Each lower corner of a small servo's circuit board is held to a plastic upright by one of these, and a robot has six, so 72 a year. The board is 0.6 mm thick with a 1.1 mm hole. The upright behind it is 2.8 mm thick with a 1.5 mm hole in line, and its lower edge lies 2.5 mm below the hole's centre. The board must be drawn down onto a ledge and back against the upright. If the servo stalls while pushing, it lifts the board with up to 0.8 N. No drill or screwdriver reaches the front, but fingers and pliers reach the back. It must come off for a servo change, and must not short the board.

A wire staple needs no thread and no tool in front. It passes through upright and board, turns down over the board's face, comes back under the upright's lower edge, and is wound once round its other leg behind. Pulled tight, it bears on the lower side of the board's hole, so it draws the board down as well as back.

I use solid copper wire, 0.5 mm over an insulating coat. It bends round its own diameter, stays where it is twisted, and untwists for service. If one tie took the whole 0.8 N, the 0.4 mm core would see about 6 MPa, so softness costs nothing here. The coat keeps it from shorting the board. It is bent as an open staple first. Once it is pushed through, its ends are bent over and twisted behind the upright.

The model, in build123d:

```python
"""Tie."""

import math
from build123d import *

UPRIGHT_T = 2.8
UPRIGHT_TOP = 0.4
UPRIGHT_L = 19
CARD_T = 0.6
EYE_D = 1.1
EYE_LOW = -16.1
TIE_D = 0.5
TIE_TWIST = TIE_D + 0.12
SNUG = 0.05  # from a wire that is pulled tight to the faces that it bears on


def bends(corners, radius):
    """The straights and arcs of a wire through corners; a corner's fourth number is a radius of its own.
    Gives the start, then (arc's start, middle, end, radius) for each corner, then the end."""
    points = [Vector(*c[:3]) for c in corners]
    arcs = []
    for a, b, c, corner in zip(points, points[1:], points[2:], corners[1:]):
        r = corner[3] if len(corner) > 3 else radius
        come, go = (b - a).normalized(), (c - b).normalized()
        half = math.radians(come.get_angle(go)) / 2
        arcs.append((b - come * r * math.tan(half), b + (go - come).normalized() * r * (1 / math.cos(half) - 1), b + go * r * math.tan(half), r))
    return points[0], arcs, points[-1]


def wound(start, end, first, quarters, twist):
    """Corners of an end that is wound round the wire from start to end; it begins at the angle first from +y."""
    start, end = Vector(start), Vector(end)
    across = Vector(0, 1, 0)
    out = across.cross((end - start).normalized())
    angles = [math.radians(first + math.copysign(90, quarters) * k) for k in range(abs(quarters) + 1)]
    return [tuple(start + (end - start) * (k / abs(quarters)) + (across * math.cos(a) + out * math.sin(a)) * twist * math.sqrt(2)) for k, a in enumerate(angles)]


TIE_OFF = TIE_D / 2 + SNUG
TIE_TOP, TIE_FRONT, TIE_BACK, TIE_LOW = TIE_OFF - EYE_D / 2, CARD_T + TIE_OFF, -UPRIGHT_T - TIE_OFF, UPRIGHT_TOP - UPRIGHT_L - EYE_LOW - TIE_OFF
TIE_END = [(TIE_BACK, 0, TIE_LOW - 1.5), (TIE_BACK, 0, TIE_TOP)]
TIE_STAPLE = [(TIE_FRONT, 0, TIE_TOP), (TIE_FRONT, 0, TIE_LOW), (-1.4, TIE_TWIST, TIE_LOW)]
TIE_KNOT = wound((TIE_BACK, 0, TIE_LOW - 0.1), (TIE_BACK, 0, TIE_LOW - 1), 45, 4, TIE_TWIST)
TIE_PATH = TIE_END + TIE_STAPLE + TIE_KNOT
corners = TIE_PATH
d = TIE_D
radius = TIE_D

start, arcs, end = bends(corners, radius)
with BuildPart() as wire:
    with BuildLine() as path:
        last = start
        for *arc, _ in arcs:
            Line(last, arc[0])
            ThreePointArc(*arc)
            last = arc[2]
        Line(last, end)
    with BuildSketch(Plane(start, z_dir=arcs[0][0] - start)):
        Circle(d / 2)
    sweep(path=path.line)

result = wire.part
```
